Background: the outer wing panel of a 3 m electric aircraft is closed by an upper and a lower skin round carbon tubes, ribs and poured foam. This is the upper skin of the right panel.

Datum: x aft, y outboard, z up from the chord plane; the origin is on the centre line, 6 mm ahead of the wing's root leading edge.
- Panel from y 500 to 1,460.
- Leading edge at x 29 inboard and 85 at the tip; chord 265 and 192 mm.
- Four-digit section, 38 and 26 mm thick, with 2.2% camber.
- It meets the lower skin on the chord plane, at nose and trailing edge.
- An aileron hinges at x 232, from y 862 outboard.
- A rear spar stands at x 218; ribs bond to the inside.
- Air load up to 0.9 kPa in a 3 g gust.
- Full sun, rain, -10 to 40 °C; smooth outside.
- 120 a year.

What counts is the outside, since the air sees it. I vacuum-form the skin from PC-ABS in a hollow tool, so the outer face copies the tool and thickness errors fall inside. There the ribs' glue takes them up: its line is 0.16 mm at the ribs' shoulders and 0.34 mm over most of the chord, so at the shoulders the wall may come out at 1.2 mm at most. Only one simple tool is needed, which suits 120 a year. The outside is painted grey, since bare PC-ABS goes brittle in the sun.

The skin is split on the chord plane, so it draws straight out of the tool. The edge is trimmed for a 0.16 mm glue line against the lower skin, and each end stops 0.2 mm short of the panel's end.

The formed wall is 1.04 mm. That alone would wrinkle under load; ahead of the rear spar, ribs and foam behind it hold its shape, and a thicker sheet over nearly a metre of span would only add mass. Aft of the spar, inboard of the aileron, it bridges up to 74 mm to the trailing edge with no foam under it. Taken as a flat strip resting on both edges, with a modulus of 2.3 GPa and a Poisson's ratio of 0.35, it bows 1.4 mm there at 0.9 kPa and is stressed to 3.4 MPa, where PC-ABS bears some 50. The gust also bends the panel, by up to 90 N m at its inboard end, and squeezes the upper skin lengthwise. Even if the carbon tube there, 25.9 x 23 mm and of 100 GPa, bore all of that alone, the strip would see 2.8 MPa at the spar and none at the trailing edge; squeezed like that, it wrinkles at some 3.3 MPa. So it needs no backing for the air load.

One rectangle is routed out for the aileron, aft of x 226 and outboard of y 860, with a 3 mm corner. This leaves the skin's edge 8 mm behind the front of the rear spar. The sheet forms about 0.2 mm thinner along that edge.

The model, in build123d:

```python
"""Right top skin."""

import math
from functools import cache
from build123d import *

BOND = 0.16  # glue line against a formed skin
BUTT = 0.2  # gap at a formed skin's trimmed end
CUT, KEEP = Mode.SUBTRACT, Mode.INTERSECT
ROOT_Y, BREAK_Y, SKIN_END = 100, 500, 1460
ROOT_SECTION, END_SECTION = (6, 296, 43), (85, 192, 26)  # leading edge, chord, thickness
CAMBER = 0.022
EDGE = 0.5  # half the trailing edge's thickness
SKIN = 1.04
AILERON_Y = 860
AILERON_Z = 3.5
SHROUD_X = 226  # where the skins end ahead of the aileron


def foil(chord, thick, camber, side, wall=0, end=1, paste=0):
    """Points along one side of a NACA four-digit section, from the nose to end: wall inside it, and paste further, except on its shoulder."""
    def spot(s):
        u = s * s
        half = 5 * thick * (0.2969 * s - 0.126 * u - 0.3516 * u ** 2 + 0.2843 * u ** 3 - 0.1036 * u ** 4) + EDGE * u
        return u * chord, 4 * camber * u * (1 - u) + side * half
    points = []
    for k in range(17):
        s = math.sqrt(end) * (k / 16) ** 1.2
        (x, z), (x0, z0), (x1, z1) = spot(s), spot(s - 1e-5), spot(s + 1e-5)
        step = side * (wall + paste * max(min(10 * s * s - 0.7, 1), 1.3 - 12 * s, 0)) / math.hypot(x1 - x0, z1 - z0)
        points.append((x + (z1 - z0) * step, z - (x1 - x0) * step))
    return points


def foil_wire(plane, nose, chord, thick, camber=0, wall=0, until=None, side=0, paste=0):
    """A section on a plane, with its nose at x = nose, cut off square at x = until. side: 1 or -1 for one half, carried on past the chord."""
    end = 1 if until is None else (until - nose) / chord
    curves = [[Vector(nose + x, z) for x, z in foil(chord, thick, camber, s, wall, end, paste)] for s in ((side,) if side else (1, -1))]
    for curve in curves:
        curve[-1] = Vector(nose + chord * end, curve[-1].Y)
    corners = [curves[0][-1], curves[-1][-1]]
    if side:
        corners[1:] = [Vector(corners[0].X + 1, -side * (4 + wall)), Vector(curves[0][0].X - 0.4, -side * (4 + wall)), curves[0][0]]
    edges = [Edge.make_spline(curve, parameters=list(range(17))) for curve in curves] + [Edge.make_line(a, b) for a, b in zip(corners, corners[1:])]
    return plane.location * Wire(edges)


def across(y):
    """The plane at that y, with x aft and its own y up."""
    return Plane.XZ.offset(-y)


def wing_section(y):
    """Leading edge, chord, thickness and camber at y."""
    t = (max(abs(y), ROOT_Y) - ROOT_Y) / (SKIN_END - ROOT_Y)
    nose, chord, thick = (a + (b - a) * t for a, b in zip(ROOT_SECTION, END_SECTION))
    return nose, chord, thick, CAMBER * chord


@cache
def wing_half(side, stations, wall=0):
    return Solid.make_loft([foil_wire(across(y), *wing_section(y), wall, side=side) for y in stations], True)


def wing_height(y, x, side, wall=0):
    """The height of the wing's upper (1) or lower (-1) face at x and y, wall inside it."""
    nose, chord, thick, camber = wing_section(y)
    return foil(chord, thick, camber, side, wall, (x - nose) / chord)[-1][1]


def block(x0, x1, y0, y1, z0, z1, mode=Mode.ADD):
    """A block between its faces."""
    add(Solid.make_box(x1 - x0, y1 - y0, z1 - z0, Plane((x0, y0, z0))), mode=mode)


def rod(d, start, end, mode=Mode.ADD):
    """A round bar, or a bore, from one point to another."""
    way = Vector(end) - Vector(start)
    add(Solid.make_cylinder(d / 2, way.length, Plane(Vector(start), z_dir=way)), mode=mode)


def opening(x, y, length, width, radius, low, high, mode=CUT, gap=0):
    """An upright prism with round corners, gap larger all round."""
    with BuildSketch(Plane((x, y, low))) as outline:
        RectangleRounded(length + 2 * gap, width + 2 * gap, radius + gap)
    extrude(outline.sketch, amount=high - low, mode=mode)


OUTER_STATIONS = (BREAK_Y - 20, SKIN_END + 20)
AILERON_CUT = (SHROUD_X + 50, (AILERON_Y + SKIN_END + 20) / 2, 100, SKIN_END + 20 - AILERON_Y, 3)


def skin(outside, inside, side, y0, y1, holes=(), openings=(), x1=400):
    """One formed half of a flying surface, with its routed holes."""
    with BuildPart() as half:
        add(outside)
        add(inside, mode=CUT)
        block(-10, x1, y0, y1, *sorted((side * BOND / 2, side * 50)), KEEP)
        for x, y, d in holes:
            rod(d, (x, y, -40), (x, y, 40), CUT)
        for hole in openings:
            opening(*hole, -40, 40)
    return half.part


def wing_skin(side, stations, y0, y1, holes=(), openings=()):
    return skin(wing_half(side, stations), wing_half(side, (stations[0] - 1, *stations[1:-1], stations[-1] + 1), SKIN), side, y0, y1, holes, openings)


def outer_skin(side, holes=(), openings=()):
    def thinning(y):  # the sheet forms thinner at the edge ahead of the aileron
        ends = [(SHROUD_X - 4, SKIN + 0.1), (SHROUD_X + 1, SKIN - 0.3)]
        return Wire.make_polygon([(x, y, wing_height(y, x, side, wall)) for x, wall in ends] + [(x, y, AILERON_Z) for x, _ in ends[::-1]])
    with BuildPart() as half:
        add(wing_skin(side, OUTER_STATIONS, BREAK_Y + BUTT, SKIN_END - BUTT, holes, [AILERON_CUT, *openings]))
        add(Solid.make_loft([thinning(y) for y in (AILERON_Y + 4, SKIN_END)], True), mode=CUT)
    return half.part


@cache
def make_right_top_skin():
    return outer_skin(1)


result = make_right_top_skin()
```
